Design the sheet from which we stack the stator core of a small three-phase outrunner motor.

The core slides on a tube 6.4 mm in diameter, with a flat 2.95 from the axis that must set every sheet at the same angle. It may fill 4 mm of the tube's length. Outside it turn twelve magnets, their inner faces at radius 7.2, at up to 31,000 rpm. They mustn't touch the core, yet every tenth of gap costs torque.

Each tooth gets 17 turns of 0.28 mm wire over a 0.12 mm insulating coat. Full load is 12 A at 27,000 rpm. Cost matters more than the last per cent of efficiency. We build 12,000 motors a year.

Twelve poles at 27,000 rpm reverse the field at 2,700 Hz, so the core must be thin insulated sheet. I take electrical steel of 0.35 mm. Eleven sheets make 3.85 mm and leave 0.15 for the glue between them. Sheet of 0.2 mm would lose less but needs nineteen. At 132,000 sheets a year a progressive die is the obvious process.

Nine teeth give each phase three coils against the twelve poles. The outside is 14 mm, which leaves a gap of 0.2 to the magnets. Teeth are 1.4 wide and the yoke 0.78 at its narrowest.

Each slot has about 4.8 mm² between the teeth, for two coil sides with 2.1 mm² of copper. The slot's mouth is 1.2 wide, so the wire passes easily, and the shoes are still 0.5 thick at their tips.

The bore is 6.44, with its flat at 2.97. That leaves 0.02 for glue all round and lines up the sheets.

CAD program (FreeCAD, mm):

```python
"""Lamination."""

import math
import FreeCAD as App
import Part
from FreeCAD import Vector

TUBE_D = 6.4
TUBE_FLAT, SLIP = 2.95, 0.02  # the flat clocks the sheets to each other and to the leads; play for glue
STATOR_D = 14
TEETH = 9
SHEET_T = 0.35
STATOR_BORE, YOKE_R, TOOTH_W, SHOE_R, SLOT_MOUTH = TUBE_D + 2 * SLIP, 4, 1.4, 6.4, 1.2


def rounded(corners):
    """The face inside corners (x, y, radius)."""
    runs = []
    for before, (x, y, r), after in zip(corners[-1:] + corners, corners, corners[1:] + corners[:1]):
        at = Vector(x, y, 0)
        a = (Vector(before[0], before[1], 0) - at).normalize()
        b = (Vector(after[0], after[1], 0) - at).normalize()
        half = a.getAngle(b) / 2
        back = r / math.tan(half)
        runs.append((at + a * back, at + (a + b).normalize() * (r / math.sin(half) - r), at + b * back) if r else (at,))
    edges = []
    for run, following in zip(runs, runs[1:] + runs[:1]):
        if len(run) == 3:
            edges.append(Part.Arc(*run).toShape())
        edges.append(Part.LineSegment(run[-1], following[0]).toShape())
    return Part.Face(Part.Wire(edges))


def stator_slot():
    """Corners of the slot that lies on +x, from the yoke out through its mouth."""
    turn = App.Rotation(Vector(0, 0, 1), -180 / TEETH)
    on_tooth = lambda along: tuple(turn.multVec(Vector(along, TOOTH_W / 2, 0)))[:2]
    mouth = math.sqrt(SHOE_R ** 2 - SLOT_MOUTH ** 2 / 4)
    half = [(*on_tooth(YOKE_R), 0.25), (*on_tooth(SHOE_R - 0.1), 0.2), (mouth + 0.1, -SLOT_MOUTH / 2, 0), (STATOR_D / 2 + 0.6, -SLOT_MOUTH / 2, 0)]
    return half + [(x, -y, r) for x, y, r in reversed(half)]


def stator_bore():
    bore = Part.makeCylinder(STATOR_BORE / 2, SHEET_T)
    flat = Part.makeBox(TUBE_D, TUBE_D, SHEET_T, Vector(TUBE_FLAT + SLIP, -TUBE_D / 2, 0))
    return bore.cut(flat)


sheet = Part.makeCylinder(STATOR_D / 2, SHEET_T).cut(stator_bore())
slot = rounded(stator_slot()).extrude(Vector(0, 0, SHEET_T))
for i in range(TEETH):
    sheet = sheet.cut(slot.rotated(Vector(0, 0, 0), Vector(0, 0, 1), (180 + 360 * i) / TEETH))

result = sheet
Part.show(result)
```
